In a robot's torch holder, an aluminium ring clamp grips the welding torch, and this piece goes between them so that no welding current reaches the robot. The torch body is 36 mm across and has a 40 mm shoulder that must come to rest against the sleeve, since it sets how far the wire tip stands out. The clamp has a 40 mm bore, is 32 mm long, and has a 2 mm slit that one M6 screw closes. It is hot and dusty there, and the torch gets knocked; 1,500 robots a year need one each.

The gap between torch and clamp gives a 2 mm wall. Phenolic laminate insulates at that thickness, takes the heat, and stays firm under clamping, so the torch doesn't creep out of place. The sleeve is turned from tube.

A closed ring would resist the clamp, so the sleeve has a 2 mm slit down one side and closes with it.

At the shoulder's end it has a collar 44 mm across and 2 mm thick. The torch's shoulder rests on it, which fixes the tip's distance, and the collar's edge stands 2 mm outside the shoulder. At the other end the sleeve projects 2 mm from the clamp. Dust therefore has to bridge about 4 mm at either end before current can creep across; along the slit it is only the wall's 2 mm.

The part in FreeCAD (millimetres):

```python
"""Torch sleeve."""

import FreeCAD as App
import Part
from FreeCAD import Vector

TORCH_D = 36
INSULATION = 2
CREEPAGE = 2
CLAMP_SLIT = 2

bore = TORCH_D + 2 * INSULATION
height = 32
edge = 0.3

r_in = bore / 2 - INSULATION
r_out = bore / 2
r_collar = bore / 2 + 2
z0 = -CREEPAGE
z1 = height + CREEPAGE

# half section (radius, z), its ends chamfered
sleeve_section = [
    (r_out - edge, z0),
    (r_out, z0 + edge),
    (r_out, height),
    (r_collar, height),
    (r_collar, z1 - edge),
    (r_collar - edge, z1),
    (r_in + edge, z1),
    (r_in, z1 - edge),
    (r_in, z0 + edge),
    (r_in + edge, z0),
]

points = [Vector(0, r, z) for r, z in sleeve_section]
profile = Part.Face(Part.makePolygon(points + points[:1]))
sleeve = profile.revolve(Vector(0, 0, 0), Vector(0, 0, 1), 360)

slit = Part.makeBox(CLAMP_SLIT, bore, 3 * height, Vector(-CLAMP_SLIT / 2, 0, -1.5 * height))

result = sleeve.cut(slit)
Part.show(result)
```
